- Closes one stator slot of an induction motor, so that no wire can slip out of the slot's mouth or touch the core.
- Radii are from the motor's axis. The mouth is 3 mm wide, and the backs of the tooth tips lie at 49 mm.
- The slot's walls spread by 7.5 degrees each from its centre line. A 0.3 mm paper liner covers them, and its two cut edges end under the tooth tips. Between the liner's legs the slot is 6.2 mm wide at 49 mm.
- The core is 110 mm long. The liner stands out 4 mm at each end.
- The slot has 152 mm² for liner, wedge and wire, so space is short.
- It is pushed in endwise, together with the coil, and later varnished.
- It sits in a 50 Hz field at up to 155 °C, with 400 V between phases.
- 24 a motor, 480,000 a year.

A metal strip here would bridge the laminations and heat up in the field, so the wedge is glass-polyester. Pultruded channel has its fibres lengthwise, which keeps a thin strip stiff as it is pushed down the slot. It only needs sawing to length, which suits 480,000 a year.

It is a channel, because a flat strip would leave the liner's cut edges open to the wires. The web lies behind the tooth tips and covers the mouth. The sides reach 4 mm down inside the liner's legs, so a wire would have to go round that lap to reach a tooth. They spread by 7.5 degrees each to lie flat on the liner.

The wall is 0.6 mm, so the section takes about 8 of the slot's 152 mm². The corners are rounded inside and out.

At 118 mm it is as long as the liner, and so covers the wires 4 mm past each end of the core.

The model, in CadQuery:

```python
"""Slot wedge. A channel that caps the coil and laps both legs of the liner."""

from math import cos, radians, sin
import cadquery as cq

STATOR_BORE_R = 48
CORE_L = 110
SLOTS = 24
TOOTH_W = 6
SLOT_R = 62
TOOTH_TIP = 1
FILM_T = 0.3
CUFF = 4
WEDGE_T, WEDGE_LAP, WEDGE_FOLD = 0.6, 4, 0.5
SLOT_TOP = STATOR_BORE_R + TOOTH_TIP
FLANK = radians(180 / SLOTS)
SLOT_ROUND = SLOT_R * sin(FLANK) - TOOTH_W / 2
LINER_L = CORE_L + 2 * CUFF


def slot(inset, top, fold):
    """A stator slot between parallel teeth, drawn in by inset, from radius top to its round bottom."""
    radius = SLOT_ROUND - inset
    half = (top * sin(FLANK) - TOOTH_W / 2 - inset) / cos(FLANK)
    x, y = SLOT_R - radius * sin(FLANK), radius * cos(FLANK)
    return (
        cq.Workplane("XY")
        .moveTo(x, -y)
        .threePointArc((SLOT_R + radius, 0), (x, y))
        .lineTo(top, half)
        .lineTo(top, -half)
        .close()
        .extrude(LINER_L / 2, both=True)
        .edges("|Z")
        .edges("<X")
        .fillet(fold)
    )


wedge = (
    slot(FILM_T, SLOT_TOP, WEDGE_FOLD + WEDGE_T)
    .cut(slot(FILM_T + WEDGE_T, SLOT_TOP + WEDGE_T, WEDGE_FOLD))
    .intersect(cq.Workplane("XY").box(2 * (SLOT_TOP + WEDGE_LAP), SLOT_R, LINER_L))
)

result = wedge
```
